Twenty of these are needed a year, one for each robot, as the hinge on which the front axle rocks 3° each way. Two fixed cheeks, each 10 mm thick with a reamed 10 mm hole, have their outer faces 68 mm apart. Between them a block turns on two plain 10 mm bushes, whose middles are 18.9 mm each side of the centre. The worse bush presses with 623 N, which puts 441 N on the nearer cheek. The pin must stay in place by itself, yet come out for service through a 12 mm hole in line with it. The surroundings are dry and indoors.

The pin is a plain rod, so that it can be drawn out through the 12 mm hole, which leaves hardly any room for a head. It is 9.95 mm in diameter, which slides in the reamed seats and runs freely in the bushes.

The cheek's middle is 29 mm from the centre and the bush's 18.9 mm, so the bending lever is 10.1 mm. The stress is 441 × 10.1 / 96.7 = 46 MPa, low for stainless 303. That steel turns well and needs no coating that would change the fit. After turning, the pin is ground centreless, for a smooth running surface.

An E-clip at each end holds it. The 8 mm grooves start 34.2 mm from the middle, 0.2 mm outside each cheek. At 78 mm overall, 3.25 mm of full diameter remains beyond each groove to back the clip. Chamfers of 0.5 mm lead the pin through the bushes.

CAD program (FreeCAD, mm):

```python
"""Pivot pin."""

import FreeCAD as App
import Part
from FreeCAD import Vector

SIDES = (-1, 1)
PIN_D, PIN_L, PIN_GROOVE_D, PIN_GROOVE_W, PIN_GROOVE_AT = 9.95, 78, 8, 1.05, 34.2  # DIN 6799 8

pin = Part.makeCylinder(PIN_D / 2, PIN_L, Vector(0, 0, -PIN_L / 2))
pin = pin.makeChamfer(0.5, [e for e in pin.Edges if isinstance(e.Curve, Part.Circle)])
for s in SIDES:
    base = Vector(0, 0, s * (PIN_GROOVE_AT + PIN_GROOVE_W / 2) - PIN_GROOVE_W / 2)
    groove = Part.makeCylinder(PIN_D, PIN_GROOVE_W, base)
    groove = groove.cut(Part.makeCylinder(PIN_GROOVE_D / 2, PIN_GROOVE_W, base))
    pin = pin.cut(groove)

result = pin.removeSplitter()
Part.show(result)
```
